The right-hand front corner of a grinder's cabinet carries the operator's console. This panel covers the corner from 100 to 2,000 mm above the floor. Sideways positions count from its vertical centreline, heights from the floor, depths from its front face.

- The left neighbour ends at -199 mm; seams are 2 mm. The cabinet's right face is at +197 mm.
- The frame's front is 25 mm deep, the roof's edge 26 mm. Doors on the right face begin 51 mm deep.
- Screen, 4 kg: cut-out 326 x 256 mm, centred at height 1,403 mm.
- Three buttons and a buzzer at -107, -57, -7 and +43 mm, and an emergency stop at +111 mm, all at height 1,225 mm. Each needs a 22.3 mm hole.
- Keyboard flap: 358 x 158 mm, centred at height 1,092 mm, upper corners of radius 14 mm, with a 2 mm gap all round.
- Clean room; no screw heads in front.
- 30 a year.

One folded sheet, 394 x 1,900 mm, covers the whole corner, so no seam crosses the console. It is 2 mm DC01, laser-cut and folded on the brake, because the openings and edges then need no dedicated tools for 30 a year. Powder coating follows once the parts on its back are welded on.

The left, upper and lower edges are folded 25 mm deep. The left and lower ones reach the frame, and the upper one stops 1 mm short of the roof's edge. The right edge is 49 mm deep: it wraps round the corner and leaves a 2 mm seam before the side doors, which begin at 51 mm.

The flap's opening is 362 x 162 mm, with upper corners of 16 mm radius to keep the 2 mm gap even. It leaves only (394 - 362) / 2 = 16 mm of face on each side, and the deep folds beside these strips keep them stiff.

The screen's cut-out and the five 22.3 mm holes follow the devices. The face has no screw holes, since the panel is fixed from inside.

The part in build123d (millimetres):

```python
"""Console panel. Its origin is the middle of its front face, 1,050 mm above the floor; y points up and z outward."""

from collections import namedtuple
from build123d import *

def grid(dx, dy, x=0, y=0):
    """The corners of a rectangle about (x, y); a side of 0 leaves a pair."""
    return sorted({(x + i * dx / 2, y + j * dy / 2) for i in (-1, 1) for j in (-1, 1)})


def grown(size, by):
    return size[0] + 2 * by, size[1] + 2 * by


LENGTH, DEPTH, HEIGHT = 3240, 1400, 2000
SPLIT_X = 1800  # the handler ends and the grinder begins
SKIRT_Z = 100
EAVES_Z = 1991
SHEET, GAP, SKIN, DOOR_DEEP, WRAP = 2, 2, 25, 22, 49  # panel sheet, seam, depths of the folded edges
TUBE = (50, 50, 3)
HALF = TUBE[0] / 2
INSET = SKIN + HALF  # from the skin's face to the middle of a post
BAY_X, PIER_X, WINDOW_X, JAMB_X, CONSOLE_X = 315, 886, 975, 1712, 2845
PLINTH_Z, SILL_Z, WAIST_Z, CONTROL_Z, HEADER_Z = 457, 536, 847, 1219, 1825
MEET_X = 520  # where the two clear doors meet
SIDE_DOOR_Z, SIDE_POST_Y, CUBICLE_Y, CUBICLE_TOP = 1150, 900, 1130, 1794
FRONT_Y, REAR_Y = INSET, DEPTH - INSET
HANDLER_X, GRINDER_X = (INSET, SPLIT_X - INSET), (SPLIT_X + INSET, LENGTH - INSET)
LARGE_CUT = (326, 256)
CONSOLE_U = 3043
CONSOLE_SCREEN_Z = 1403
BUTTON_HOLE = 22.3  # IEC 60947-5-1, 22 mm
CONSOLE_BUTTON_Z = 1225
CONSOLE_BUTTONS_AT = [(2936 + 50 * k, CONSOLE_BUTTON_Z) for k in range(4)]  # the last is the buzzer
CONSOLE_STOP_AT = (3154, CONSOLE_BUTTON_Z)
KEY_FLAP = (358, 158)
KEY_FLAP_AT = (CONSOLE_U, 1092)
CORNER = 14
FRONT = Location(Plane((0, 0, 0), (1, 0, 0), (0, -1, 0)))  # on each face: u to the right, v up, w outward
RIGHT = Location(Plane((LENGTH, 0, 0), (0, 1, 0), (1, 0, 0)))
REAR = Location(Plane((0, DEPTH, 0), (-1, 0, 0), (0, 1, 0)))
LEFT = Location(Plane((0, 0, 0), (0, -1, 0), (-1, 0, 0)))


class Panel(namedtuple("Panel", "face u0 u1 z0 z1 deep", defaults=[(SKIN,) * 4])):
    """A folded panel between four seams of a face; deep: its left, right, lower and upper edge."""
    size = property(lambda p: (p.u1 - p.u0 - GAP, p.z1 - p.z0 - GAP))
    middle = property(lambda p: ((p.u0 + p.u1) / 2, (p.z0 + p.z1) / 2))
    place = property(lambda p: p.face * Pos(*p.middle))

    def own(self, *spots):
        return [(u - self.middle[0], z - self.middle[1]) for u, z in spots]


EDGE = GAP / 2
LOW, HIGH = SKIRT_Z - EDGE, HEIGHT + EDGE
WRAP_LEFT, WRAP_RIGHT, DOOR = (WRAP, SKIN, SKIN, SKIN), (SKIN, WRAP, SKIN, SKIN), (DOOR_DEEP,) * 4
SIDE_MEET_Y, REAR_MEET_X, CUBICLE_MEET_X = (FRONT_Y + SIDE_POST_Y) / 2, (BAY_X + HANDLER_X[1]) / 2, (SPLIT_X + LENGTH) / 2
CUBICLE_DOOR_WIDE, CUBICLE_PROUD = 709, DOOR_DEEP + 1
PANELS = {
    "Screen panel": Panel(FRONT, -EDGE, BAY_X, CONTROL_Z, HIGH, WRAP_LEFT),
    "Breaker panel": Panel(FRONT, -EDGE, BAY_X, PLINTH_Z, CONTROL_Z, WRAP_LEFT),
    "Plinth panel": Panel(FRONT, -EDGE, BAY_X, LOW, PLINTH_Z, WRAP_LEFT),
    "Handler header": Panel(FRONT, BAY_X, SPLIT_X, HEADER_Z, HIGH),
    "Control door": Panel(FRONT, BAY_X, PIER_X, CONTROL_Z, HEADER_Z, DOOR),
    "Left clear door": Panel(FRONT, BAY_X, MEET_X, SILL_Z, CONTROL_Z),
    "Right clear door": Panel(FRONT, MEET_X, PIER_X, SILL_Z, CONTROL_Z),
    "Sill panel": Panel(FRONT, BAY_X, PIER_X, PLINTH_Z, SILL_Z),
    "Loader access panel": Panel(FRONT, BAY_X, PIER_X, LOW + EDGE, PLINTH_Z),
    "Pier cover": Panel(FRONT, PIER_X, WINDOW_X, WAIST_Z, HEADER_Z),
    "Window door": Panel(FRONT, WINDOW_X, JAMB_X, WAIST_Z, HEADER_Z, DOOR),
    "Jamb cover": Panel(FRONT, JAMB_X, SPLIT_X, WAIST_Z, HEADER_Z),
    "Handler access panel": Panel(FRONT, PIER_X, SPLIT_X, LOW + EDGE, WAIST_Z),
    "Grinder header": Panel(FRONT, SPLIT_X, CONSOLE_X, HEADER_Z, HIGH),
    "Grinder front panel": Panel(FRONT, SPLIT_X, CONSOLE_X, WAIST_Z, HEADER_Z),
    "Grinder access panel": Panel(FRONT, SPLIT_X, CONSOLE_X, LOW + EDGE, WAIST_Z),
    "Console panel": Panel(FRONT, CONSOLE_X, LENGTH + EDGE, LOW, HIGH, WRAP_RIGHT),
    "Front side door": Panel(RIGHT, FRONT_Y, SIDE_MEET_Y, SIDE_DOOR_Z, EAVES_Z, DOOR),
    "Rear side door": Panel(RIGHT, SIDE_MEET_Y, SIDE_POST_Y, SIDE_DOOR_Z, EAVES_Z, DOOR),
    "Side access panel": Panel(RIGHT, FRONT_Y, SIDE_POST_Y, LOW + EDGE, SIDE_DOOR_Z),
    "Side panel": Panel(RIGHT, SIDE_POST_Y, CUBICLE_Y, LOW, EAVES_Z),
    "Fan panel": Panel(RIGHT, CUBICLE_Y, DEPTH + EDGE, LOW, EAVES_Z, WRAP_RIGHT),
    "Cubicle door": Panel(REAR * Pos(0, 0, CUBICLE_PROUD), -CUBICLE_MEET_X - CUBICLE_DOOR_WIDE, -CUBICLE_MEET_X, SKIRT_Z + GAP, CUBICLE_TOP, DOOR),
    "Service panel": Panel(REAR, -GRINDER_X[1], -GRINDER_X[0], CUBICLE_TOP, EAVES_Z),
    "Joint cover": Panel(REAR, -GRINDER_X[0], -HANDLER_X[1], LOW, EAVES_Z, (SKIN, *DOOR[1:])),  # on the grinder, and clear of the handler's post
    "Rear door": Panel(REAR, -HANDLER_X[1], -REAR_MEET_X, SKIRT_Z + GAP, EAVES_Z, DOOR),
    "Rear corner panel": Panel(REAR, -BAY_X, EDGE, LOW, EAVES_Z, WRAP_RIGHT),
    "End door": Panel(LEFT, -REAR_Y, -DEPTH / 2, SKIRT_Z + GAP, EAVES_Z, DOOR),
}
PANELS["Switch door"] = PANELS["Cubicle door"]  # the same blank, with a hole for the main switch
CUT = Mode.SUBTRACT
MIDDLE = [(0, 0)]


def slab(size, z0, z1, spots=MIDDLE, r=0, mode=Mode.ADD, plane=Plane.XY):
    """A rectangle at each spot, with corners of radius r, extruded from z0 to z1."""
    with BuildSketch(plane.offset(z0)) as outline:
        with Locations(*spots):
            RectangleRounded(size[0], size[1], r) if r else Rectangle(size[0], size[1])
    extrude(outline.sketch, z1 - z0, dir=plane.z_dir, mode=mode)


def disc(d, z0, z1, spots=MIDDLE, mode=Mode.ADD, plane=Plane.XY):
    """A circle at each spot, extruded from z0 to z1."""
    with BuildSketch(plane.offset(z0)) as outline:
        with Locations(*spots):
            Circle(d / 2)
    extrude(outline.sketch, z1 - z0, dir=plane.z_dir, mode=mode)


def profile(corners, plane):
    """A closed outline through corners (u, v) or (u, v, radius)."""
    with BuildSketch(plane) as outline:
        Polygon(*[c[:2] for c in corners], align=None)
        for u, v, radius in (c for c in corners if len(c) == 3):
            fillet(outline.vertices().sort_by_distance((u, v, 0))[0], radius)
    return outline.sketch


def prism(corners, z0, z1, mode=Mode.ADD, plane=Plane.XY):
    extrude(profile(corners, plane.offset(z0)), z1 - z0, dir=plane.z_dir, mode=mode)


ALONG_X = Plane.YZ  # sketched in y and z
ELEVATION = Plane.XZ  # sketched in x and z, extruded toward -y


def tray(size, deep, t=SHEET):
    """Sheet with its face on z = 0 and four edges folded down, inside radius t."""
    for plane, span, run, (first, second) in ((ELEVATION, size[0], size[1], deep[:2]), (ALONG_X, size[1], size[0], deep[2:])):
        a, b = span / 2, run / 2 - 2 * t
        far = [(a - t, -t, t), (a - t, -second), (a, -second), (a, 0, 2 * t)] if second else [(a - 2 * t, -t), (a - 2 * t, 0)]
        prism([(-a, 0, 2 * t), (-a, -first), (t - a, -first), (t - a, -t, t), *far], -b, b, plane=plane)


def fold(piece):
    tray(PANELS[piece].size, PANELS[piece].deep)
    return PANELS[piece]


def opening(size, spots, r=0):
    slab(size, -SHEET, 0, spots, r, CUT)


def round_opening(d, spots):
    disc(d, -SHEET, 0, spots, CUT)


def arched(size, r, u=0, v=0):
    """A rectangle with round upper corners."""
    low_left, high_left, low_right, high_right = grid(*size, u, v)
    return [low_left, low_right, (*high_right, r), (*high_left, r)]


with BuildPart() as part:
    panel = fold("Console panel")
    opening(LARGE_CUT, panel.own((CONSOLE_U, CONSOLE_SCREEN_Z)))
    round_opening(BUTTON_HOLE, panel.own(*CONSOLE_BUTTONS_AT, CONSOLE_STOP_AT))
    prism(arched(grown(KEY_FLAP, GAP), CORNER + GAP, *panel.own(KEY_FLAP_AT)[0]), -SHEET, 0, CUT)

result = part.part
```
